Design the link between a vessel of liquid nitrogen at 77 K and the lid above it at room temperature. The vessel hangs from it, in vacuum.

The lid has a 19.2 mm socket, 16 mm deep. The vessel's own lid has a 19.2 mm socket, 10 mm deep. Floor to floor, the sockets are 118 mm apart, on one axis. A sensor 13 mm across is pushed down through the link, and boiled-off gas comes up the same way.

The full vessel weighs about 0.4 kg, with its centre 165 mm below the lid's socket mouth, and the whole tool may be laid on its side. The link should pass no more than 0.15 W and must hold vacuum outside against a little over 1 bar inside. We make 200 tools a year.

Heat decides the material. A tube of 19.05 mm with a 2 mm wall has 107 mm² of section, and 92 mm of it is free between the sockets. In phenolic laminate, at about 0.4 W/m K, it conducts 0.4 × 107 × 10⁻⁶ × 216/0.092 = 0.1 W. The same tube in stainless steel would pass some thirty times as much.

The bore of 15 mm lets the 13 mm sensor through with 1 mm all round, which also leaves a way for the gas.

Laid on its side, the vessel bends the tube with 0.4 × 9.81 × 0.165 = 0.65 N m. On a section modulus of 414 mm³ that is 1.6 MPa, so strength isn't critical.

With heat and load both satisfied by a plain tube, it is sawn from stock to 118 mm and needs no machining. The ends stand on the socket floors, which sets the vessel's height, and the small gap round them takes epoxy.

The part in CadQuery (millimetres):

```python
"""Cold neck."""

import cadquery as cq

JACKET_Z = 16
JACKET_L = 170
LID_Z = JACKET_Z + JACKET_L
FILL_D = 19.05
FILL_WALL = 2
COLD_Z, LID_LEDGE = 74, (6, 10)
COLD_L = LID_Z + LID_LEDGE[0] - COLD_Z


def round_tube(d, wall, length):
    return cq.Workplane("XY").circle(d / 2).circle(d / 2 - wall).extrude(length)


result = round_tube(FILL_D, FILL_WALL, COLD_L)
```
